Seven ring-shaped fins hang behind the top plate of a cryopump's cold array. Three brackets, 120° apart, hold them and conduct their heat to the plate. Design that bracket; we need 1,800 a year.

Measure from the plate's flat rear face and the pump's axis.

- Plate: 1.5 mm copper, with a 3.1 mm rivet hole for each bracket 40.5 mm from the axis. A 0.1 mm indium washer, 10 mm across, lies under the bracket.
- Fins: 0.8 mm copper with a 70 mm centre hole. Their front faces lie 13.2 mm behind the plate and then every 14 mm, the last at 97.2 mm. Each takes one 2 mm rivet per bracket, 38.5 mm from the axis.
- The refrigerator's 46 mm cold station slides in through the middle.

With their charcoal the fins weigh 0.6 kg, and the pump may hang in any attitude. Iced up, the array takes 0.8 W, about 0.27 W through each bracket. It runs below 20 K in high vacuum.

One strip of 1 mm copper does the whole job: an 18 mm wide rail with a foot for the plate and seven tabs for the fins. No separate tabs means no extra joints for the heat to cross.

The blank is cut from sheet, and foot and tabs are bent in a small press tool. The tabs are 8 mm wide. Six are bent out of their own 11 × 10 mm windows, the last out of the rail's end. The slits run 0.5 mm past the bend, so that it doesn't tear the rail.

Beside each window two strips of 4 mm remain, 8 mm² together. The fins' heat travels 55 mm on average: 0.27 × 0.055 / (1,000 × 0.000008) = 1.9 K, counting the narrow section all the way.

The rail's outer face is 33.5 mm from the axis. Its corners then reach 34.7 mm, just inside the fins' 35 mm, and its inner face clears the cold station by 9.5 mm. The 12.5 mm foot has room for the indium washer round its 3.1 mm rivet hole. The bracket is nickel-plated.

CAD program (CadQuery, mm):

```python
"""Fin bracket. A rail along z with a foot for the top plate, and a lanced tab for each fin.

z = 0 is the plate's rear face. x points away from the pump's axis, and x = 0 is the rail's outer face, 33.5 mm from that axis.
"""

import cadquery as cq

FOIL = 0.1
FIN = dict(hole=70, flat=104, rim=128, depth=12, t=0.8, bend=4)
FINS = 7
FIN_PITCH = 14
RAIL_R, RAIL_W, RAIL_T, RAIL_FOOT, TAB_L, TAB_W, TAB_WINDOW, TAB_RELIEF = 33.5, 18, 1, 12.5, 8.5, 8, (11, 10), 0.5
TAB_PCD = 77
FOOT_PCD = 81
TABS = [FIN_PITCH * (k + 1) - FIN["t"] for k in range(FINS)]
FIN_RIVET_HOLE = 2.1
RIVET_HOLE = 3.1


def bore(x, d, z0, z1):
    return cq.Workplane("XY", origin=(x, 0, z0)).circle(d / 2).extrude(z1 - z0)


t = RAIL_T

# rail and foot
p = (
    cq.Workplane("XZ")
    .moveTo(-t, TABS[-1])
    .lineTo(-t, FOIL + 2 * t)
    .tangentArcPoint((2 * t, -2 * t))
    .lineTo(RAIL_FOOT, FOIL)
    .lineTo(RAIL_FOOT, FOIL + t)
    .lineTo(t, FOIL + t)
    .tangentArcPoint((-t, t))
    .lineTo(0, TABS[-1])
    .close()
    .extrude(RAIL_W / 2, both=True)
)

# a window and a bent tab for each fin
for z in TABS:
    root = z - 2 * t - TAB_RELIEF
    window = cq.Workplane("XY", origin=(0, 0, root)).box(
        2 * t, TAB_WINDOW[1], TAB_WINDOW[0], centered=(True, True, False)
    )
    tab = (
        cq.Workplane("XZ")
        .moveTo(-t, root)
        .lineTo(-t, z - 2 * t)
        .tangentArcPoint((2 * t, 2 * t))
        .lineTo(TAB_L, z)
        .lineTo(TAB_L, z - t)
        .lineTo(t, z - t)
        .tangentArcPoint((-t, -t))
        .lineTo(0, root)
        .close()
        .extrude(TAB_W / 2, both=True)
    )
    p = p.cut(window).union(tab)

# rivet holes: one line through all tabs, stopping above the foot, and one in the foot
p = p.cut(bore(TAB_PCD / 2 - RAIL_R, FIN_RIVET_HOLE, FOIL + t, TABS[-1]))
p = p.cut(bore(FOOT_PCD / 2 - RAIL_R, RIVET_HOLE, FOIL, FOIL + t))

result = p
```
